Cover the first segment of a robotic thumb with something soft that grips and can be removed to reach the servo inside. From the base joint, x runs to the middle joint at x 56, y to the gripping side and z across. The segment is a metal box 17.4 mm wide with 2.2 mm chamfers. Its back runs from y −14.1 at x 2.6 to −19.5 at x 46, its gripping side from y 12.9 at x 15 to 9.5 at x 47. Pins with 4.4 mm heads sit on its flanks at (0, 0) and (50, 5.8). Round the second pin each flank ends in a lug of 2.4 mm radius with square edges, not chamfered; further in, lugs of 3.2 mm radius carry the middle joint. The next segment's flanks begin near x 47 and turn 45° about the middle joint; a 2.3 mm link rises between them beyond x 48. A servo lead in a 5.6 mm boot leaves the gripping side below x 14. Oily parts occur; 600 a year.

The cover must come off for repairs, so it is stretched on and not bonded. NBR stretches and stands oil. It is pressed round a mandrel and stripped off over the wide front opening, which is also how it goes onto the thumb.

The flanks are 1.6 mm thick, which makes the thumb 20.6 mm wide; the back and gripping side have about 1 to 2 mm, and the gripping side up to about 3 mm at the front pins. The inside repeats the box's chamfers, so the rounded outer corners do not run thin. Only the lugs at the front pins are square. Under a gripping side that tapers evenly to the front edge, their corners stand about 0.2 mm out of the rubber near x 51, and the pin holes break open. So it stays at about y 11 from x 44 to x 51 and only then falls, to y 7.4 at x 56; that leaves about 0.7 mm of rubber over the lugs. Behind x 44 it is not raised, because the fully bent thumb passes the rubber on the palm there within half a millimetre.

Holes of 4.6 mm clear the pin heads. The heads stand in them and keep the sleeve from creeping off.

On the flanks the front edge is hollowed back to about x 46, behind the next segment. A tongue on the back runs on to about x 65 and covers the gap there. A 6 mm notch lets the lead out and a 3.2 mm slot passes the link. Each flank also has a shallow crease.

The model, in CadQuery:

```python
"""Thumb sleeve."""

import math
import cadquery as cq

PIN_HEAD = 4.4
SLOT = 2.5
HUB_R = 3.2
MIDDLE_JOINT = 56 + 0j
SHORT_LINK = (50 + 5.8j, 73.2 - 9.3j)  # from the first segment to the tip
CHEEK_OUT = 8.7
SLEEVE = [
    (-4.8, -4.2, 14, -9.6, 9.6, 5.5, 0), (-3.7, -7, 14.2, -9.9, 9.9, 5.5, 0), (-0.8, -11.7, 14.4, -10.2, 10.2, 5.5, 0),
    (4, -15.2, 14.6, -10.3, 10.3, 5.5, 0), (11, -16.8, 14.8, -10.3, 10.3, 5.5, 0), (18, -17.8, 14.9, -10.3, 10.3, 5.5, 0),
    (27, -19, 14.2, -10.3, 10.3, 5.5, 0), (37, -20.2, 12.6, -10.3, 10.3, 5.5, 0),
    (44, -20.9, 11.2, -10.3, 10.3, 5.5, 0), (51, -20.9, 11, -10.3, 10.3, 5.5, 0),  # high over the square lugs at the front pins, but not behind them, where the palm is close
    (56, -20.6, 7.4, -10.1, 10.1, 5, 0), (61, -19.6, 5, -9.6, 9.6, 4.5, 0), (66, -17.8, 3, -9, 9, 4, 0),
]
SLEEVE_OUTLINE = [
    (-8, -25, 0), (66, -25, 0), (64.7, -17.2, 0), (56, -18, 14), (46.6, -14, 2.5), (45.4, -5.5, 12), (53.2, 4.3, 8), (55.8, 6, 0), (57, 18, 0),
    (10.6, 18, 0), (7.8, 8.6, 5), (2.6, 4.8, 5), (-2.6, 2.8, 3), (-4.2, -3, 0), (-8, -3, 0),
]
CREASE = [(46.3, 5.4, 10.3), (38.8, -2.7, 10.8)]  # the axis of the fold in each flank, which runs out toward the root
SLEEVE_ROOM = [(-12, 12, 0), (-3, -6, 9), (2.6, -14.1, 9), (46, -19.5, 40), (58, -18.4, 0), (58, 4.6, 0), (47, 9.45, 20), (27, 13.35, 80)]
EDGE_BREAK = 2.2
ROOF_START = 14.6


def xy(p):
    return p.real, p.imag


def phase(p):
    return math.atan2(p.imag, p.real)


def closed(plane, bends):
    """A closed wire on a workplane from bends, each a point or the three points of an arc, with straight lines between them."""
    wire = plane.moveTo(*xy(bends[0][0]))
    for k, bend in enumerate(bends):
        if k:
            wire = wire.lineTo(*xy(bend[0]))
        if len(bend) == 3:
            wire = wire.threePointArc(xy(bend[1]), xy(bend[2]))
    return wire.close()


def outline(plane, corners):
    """A polygon with a radius at each corner."""
    points, bends = [complex(x, y) for x, y, _ in corners], []
    for before, p, after, (_, _, r) in zip(points[-1:] + points, points, points[1:] + points[:1], corners):
        u, v = (before - p) / abs(before - p), (after - p) / abs(after - p)
        half = abs(phase(v / u)) / 2
        bends.append([p + u * r / math.tan(half), p + (u + v) / abs(u + v) * (r / math.sin(half) - r), p + v * r / math.tan(half)] if r else [p])
    return closed(plane, bends)


def taut(plane, circles):
    """The outline of a band that runs anticlockwise round circles."""
    normals, bends = [], []
    for (x0, y0, r0), (x1, y1, r1) in zip(circles, circles[1:] + circles[:1]):
        way = complex(x1 - x0, y1 - y0)
        normals.append(phase(way) - math.acos((r0 - r1) / abs(way)))
    for (x, y, r), start, end in zip(circles, normals[-1:] + normals, normals):
        sweep = (end - start) % math.tau
        angles = [start + sweep * f for f in (0, 0.5, 1)]
        bends.append([complex(x + r * math.cos(a), y + r * math.sin(a)) for a in angles])
    return closed(plane, bends)


def section(x, y0, y1, z0, z1, n, mid):
    """The outline across X at x: y0 to y1 wide at height mid, z0 to z1 high.

    n is the fullness: 2 an ellipse, 6 nearly square.
    """
    y, half, edges = (y0 + y1) / 2, (y1 - y0) / 2, []
    for high in (z1 - mid, z0 - mid):
        fine = []
        for k in range(401):
            t = k * math.pi / 400
            rise = abs(math.sin(t)) ** (2 / n) if 0 < k < 400 else 0
            fine.append(cq.Vector(x, y + half * math.copysign(abs(math.cos(t)) ** (2 / n), math.cos(t)), mid + high * rise))
        run = [0]
        for a, b in zip(fine, fine[1:]):
            run.append(run[-1] + (b - a).Length)
        points, i = [fine[0]], 0
        for k in range(1, 12):
            s = run[-1] * k / 12
            while run[i + 1] <= s:
                i += 1
            points.append(fine[i] + (fine[i + 1] - fine[i]) * ((s - run[i]) / (run[i + 1] - run[i])))
        points.append(fine[-1])
        ways = [cq.Vector(0, 0, way * math.copysign(run[-1] / 12, high)) for way in (1, -1)]
        edges.append(cq.Edge.makeSpline(points, tangents=ways, parameters=list(range(13)), scale=False))
    return cq.Wire.assembleEdges(edges)


def even(rows, count):
    """Rows at even steps, on curves that pass through the given ones and never overshoot them."""
    steps = [math.hypot(b[0] - a[0], max(abs(v - u) for u, v in zip(a[1:5], b[1:5]))) for a, b in zip(rows, rows[1:])]
    rates = [[(v - u) / h for u, v in zip(a, b)] for a, b, h in zip(rows, rows[1:], steps)]
    slopes = [rates[0], *([2 * p * q / (p + q) if p * q > 0 else 0 for p, q in zip(a, b)] for a, b in zip(rates, rates[1:])), rates[-1]]
    out = []
    for i in range(count):
        s, k = i * sum(steps) / (count - 1), 0
        while k < len(steps) - 1 and s > steps[k]:
            s, k = s - steps[k], k + 1
        t, h = s / steps[k], steps[k]
        ends = zip(rows[k], rows[k + 1], slopes[k], slopes[k + 1])
        out.append([(1 + 2 * t) * (1 - t) ** 2 * a + t * (1 - t) ** 2 * h * p + t * t * (3 - 2 * t) * b + t * t * (t - 1) * h * q for a, b, p, q in ends])
    return out


def skin(rows, count=20):
    """A smooth solid through rows."""
    return cq.Workplane(obj=cq.Solid.makeLoft([section(*r) for r in even(rows, count)]))


def sleeve_outside():
    profile = (
        outline(cq.Workplane("XY", origin=(0, 0, -12)), SLEEVE_OUTLINE)
        .pushPoints([(0, 0), xy(SHORT_LINK[0])])
        .circle(PIN_HEAD / 2 + 0.1)
        .extrude(24)
    )
    outside = skin(SLEEVE, count=24).intersect(profile)
    for side in (-1, 1):
        start, end = (cq.Vector(x, y, side * z) for x, y, z in CREASE)
        way = end - start
        plane = cq.Workplane(cq.Plane(origin=start, xDir=way, normal=way.cross(cq.Vector(0, 0, side))))
        long = way.Length
        fold = outline(plane, [(0, 0, 0), (long, 0, 0), (long, 0.65, 0.6), (0, 0.65, 0.6)]).revolve(360, (0, 0, 0), (1, 0, 0))
        outside = outside.cut(fold)
    return outside


def sleeve_inside():
    room = (
        outline(cq.Workplane("XY", origin=(0, 0, -CHEEK_OUT)), SLEEVE_ROOM)
        .extrude(2 * CHEEK_OUT)
        .faces("|Z")
        .edges()
        .chamfer(EDGE_BREAK)
    )
    # the lugs of the middle joint
    lugs = taut(
        cq.Workplane("XY", origin=(0, 0, -CHEEK_OUT)),
        [(*xy(MIDDLE_JOINT), HUB_R + 0.1), (*xy(SHORT_LINK[0]), 2.45), (40, 5, 3)],
    ).extrude(2 * CHEEK_OUT)
    # gaps for the servo's lead and for the short link
    lead_gap = cq.Workplane("XY", origin=(ROOF_START - 6.3, 14, 0)).box(12, 8, 6)
    link_gap = cq.Workplane("XY", origin=(55, 8, 0)).box(14, 8, SLOT + 0.7)
    return room.union(lugs).union(lead_gap).union(link_gap)


result = sleeve_outside().cut(sleeve_inside())
```
